To set a limit on a gauge, the user lowers an insulated finger beside this pin and pushes it round, and the pin takes a flat limit pointer along. It stands in a 2.1 mm hole in the pointer's 0.8 mm sheet, 15.7 mm from the axis of rotation. Counted from the sheet's front face, the lowered finger fills the heights from 5.9 to 7.1 mm and the lifted one clears everything below 8.9 mm, while a fixed bridge, whose edge stops the pin at the end of its travel, lies at 0.7 to 1.7 mm. Friction of 24 N·mm has to be overcome, so the finger pushes with about 1.5 N; 10,000 pins go into production each year.

The height decides this pin. It stands 7.7 mm above the sheet, so the lowered finger meets it over its full 1.2 mm, with 0.6 mm of pin to spare above, and the lifted finger passes 1.2 mm above it.

It is headed from nickel silver wire, which is ductile enough to be set over and does not rust. The shank is 2 mm thick. The push of 1.5 N acts about 6 mm above the collar: 9 N·mm / 0.785 mm³ = 11 MPa, so bending is no concern.

A collar of 3.8 x 0.5 mm rests on the sheet and keeps the pin upright. It is lower than the bridge's underside at 0.7 mm, so it slips beneath, and the round shank meets the bridge's edge. Behind the sheet the tail is set over to 3 x 0.5 mm, which clamps the pin.

The model, in FreeCAD:

```python
"""Low setting pin, with its tail set over.

z = 0 is the rear of the tail; the sheet's front face is at z = 1.3.
SET_Z (the sheet's rear face) and SET_PIN_TOP count from the back of the gauge's case.
"""

import FreeCAD as App
import Part
from FreeCAD import Vector

SET_Z = 65.3
SET_T = 0.8
SET_PIN_D, SET_PIN_TOP = 2, 73.8
LOW_PIN = [(3, 0.5), (SET_PIN_D, SET_T), (3.8, 0.5), (SET_PIN_D, SET_PIN_TOP - SET_Z - SET_T - 0.5)]

cylinders = []
z = 0
for d, length in LOW_PIN:
    cylinders.append(Part.makeCylinder(d / 2, length, Vector(0, 0, z)))
    z += length

result = cylinders[0].multiFuse(cylinders[1:]).removeSplitter()
Part.show(result)
```
